One end of a coater's traverse frame needs an upright that joins base, rails and bed bars and holds the free end of the ball screw; 150 a year. From the base plate's top and centre line, the 200 mm wide plate offers, 6 mm in from its end, M5 screws at y 0 and ±80 and 6 mm dowels, 12 mm proud, at y ±40; two steel rail beams butt against the upright at y ±60, each with M5 threads at z 87, 7 mm either side of its middle, and at z 77 a sliding hole, 13 mm deep, for a 6 mm dowel that is pressed into the upright, and two bars rest on top at z 125 with M5 screws at y ±60, 7 mm in from the base plate's end. The screw turns at y 0, z 86 in a 10 x 26 x 8 mm bearing and must be free to grow with heat, a rubber buffer with an M4 stud at z 116 takes the carriage's 140 N, and 19 mm lie between the beams' ends and the cabinet's side.

Screw and rails must run parallel, so the bearing's seat and the holes for the beams' dowels are machined in one plate and in one set-up. The upright is milled from 6061, 12 x 200 x 125 mm.

Strength doesn't set the thickness. Even alone, without the beams' help, the plate would see 140 x 116 / (200 x 12² / 6) = 3.4 MPa at its foot. The joints set it: M5 threads and 6 mm dowels enter its edges and leave at least 2.5 mm of metal on each side, and the beams' screw heads sink 5.5 mm into the outer face with 6.5 mm left under them.

The 26 mm seat goes right through. The bearing is 8 mm wide and can slide along it, so a warm screw lengthens without pushing on the frame. Both mouths of the seat are chamfered by 0.5 mm to lead the bearing in.

The part in build123d (millimetres):

```python
"""Idle support."""

from build123d import *

UP = (0, 0, 1)
DOWN = (0, 0, -1)
RIGHT = (1, 0, 0)
ABOVE = (Align.CENTER, Align.CENTER, Align.MIN)
PITCH = {2: 0.4, 3: 0.5, 4: 0.7, 5: 0.8, 6: 1}
CLEAR = {3: 3.4, 4: 4.5, 5: 5.5, 6: 6.6}
COUNTERBORE = {3: 6.5, 4: 8, 5: 9.5, 6: 11}
HEAD_ROOM = {m: m + 0.5 for m in COUNTERBORE}
THREAD_L = {2: 6.5, 3: 7, 4: 8, 5: 11, 6: 12}
LEAD_IN = 0.5
PIN_TIGHT = 0.02
BASE_L, BASE_W, BASE_T = 532, 200, 12
SUPPORT_T, SUPPORT_H, SUPPORT_SCREWS_Y, SUPPORT_DOWELS_Y = 12, 125, (-80, 0, 80), (-40, 40)
SUPPORT_X = (BASE_L - SUPPORT_T) / 2
DOWEL_D, DOWEL_L = 6, 24  # for base plate and beams alike; half of each dowel lies in this part
BEAM_Y = 60
BEAM_Z = 94
BEAM_SCREWS, BEAM_DOWEL_Z = [(-7, -7), (7, -7)], -17
RUNNER_H = 16
SCREW_Z = 86
FLOAT_BEARING = (10, 26, 8)
CARRIAGE_T = 12
CARRIAGE_Z = BEAM_Z + RUNNER_H
BUFFER_Z = CARRIAGE_Z + CARRIAGE_T / 2
BEARER_Y = 60
BEARER_SCREW_X = SUPPORT_X - 1


def facing(at, way):
    """A place whose z points along way; on an upright face its y points up."""
    return Plane(at, RIGHT if way in (UP, DOWN) else Vector(UP).cross(Vector(way)), way).location


def turned(*profile, mode=Mode.ADD):
    """A body of revolution about z through (radius, height) corners."""
    with BuildSketch(Plane.XZ) as section:
        Polygon(*profile, align=None)
    revolve(section.sketch, Axis.Z, mode=mode)


def drill(places, way, d, depth):
    with Locations(*[facing(at, way) for at in places]):
        Cylinder(d / 2, depth, align=ABOVE, mode=Mode.SUBTRACT)


def tap(places, way, m, depth=None):
    """Blind threads, the core drilled three pitches deeper."""
    depth = depth or THREAD_L[m]
    drill(places, way, m - PITCH[m], depth + 3 * PITCH[m])
    drill(places, way, m, depth)


def bore(places, way, d, depth):
    """A seat through a wall, with a lead-in at each end."""
    with BuildPart(mode=Mode.PRIVATE) as seat:
        turned((0, 0), (d / 2 + LEAD_IN, 0), (d / 2, LEAD_IN), (d / 2, depth - LEAD_IN), (d / 2 + LEAD_IN, depth), (0, depth))
    with Locations(*[facing(at, way) for at in places]):
        add(seat.part, mode=Mode.SUBTRACT)


def counterbore(places, way, m, depth):
    drill(places, way, CLEAR[m], depth)
    drill(places, way, COUNTERBORE[m], HEAD_ROOM[m])


def end_support(inward):
    """What the two end supports have in common; inward is the side of the buffer."""
    with BuildPart() as support:
        Box(SUPPORT_T, BASE_W, SUPPORT_H, align=ABOVE)
        for beam in (-BEAM_Y, BEAM_Y):
            counterbore([(-inward * SUPPORT_T / 2, beam + y, BEAM_Z + z) for y, z in BEAM_SCREWS], (inward, 0, 0), 5, SUPPORT_T)
            drill([(-SUPPORT_T / 2, beam, BEAM_Z + BEAM_DOWEL_Z)], RIGHT, DOWEL_D - PIN_TIGHT, SUPPORT_T)
        tap([(inward * (SUPPORT_X - BEARER_SCREW_X), y, SUPPORT_H) for y in (-BEARER_Y, BEARER_Y)], DOWN, 5)
        tap([(0, y) for y in SUPPORT_SCREWS_Y], UP, 5)
        drill([(0, y) for y in SUPPORT_DOWELS_Y], UP, DOWEL_D + PIN_TIGHT, DOWEL_L - BASE_T + 1)
        tap([(inward * SUPPORT_T / 2, 0, BUFFER_Z)], (-inward, 0, 0), 4)
    return support.part


with BuildPart() as support:
    add(end_support(1))
    bore([(-SUPPORT_T / 2, 0, SCREW_Z)], RIGHT, FLOAT_BEARING[1], SUPPORT_T)  # housing seat 6000; the ring floats

result = support.part
```
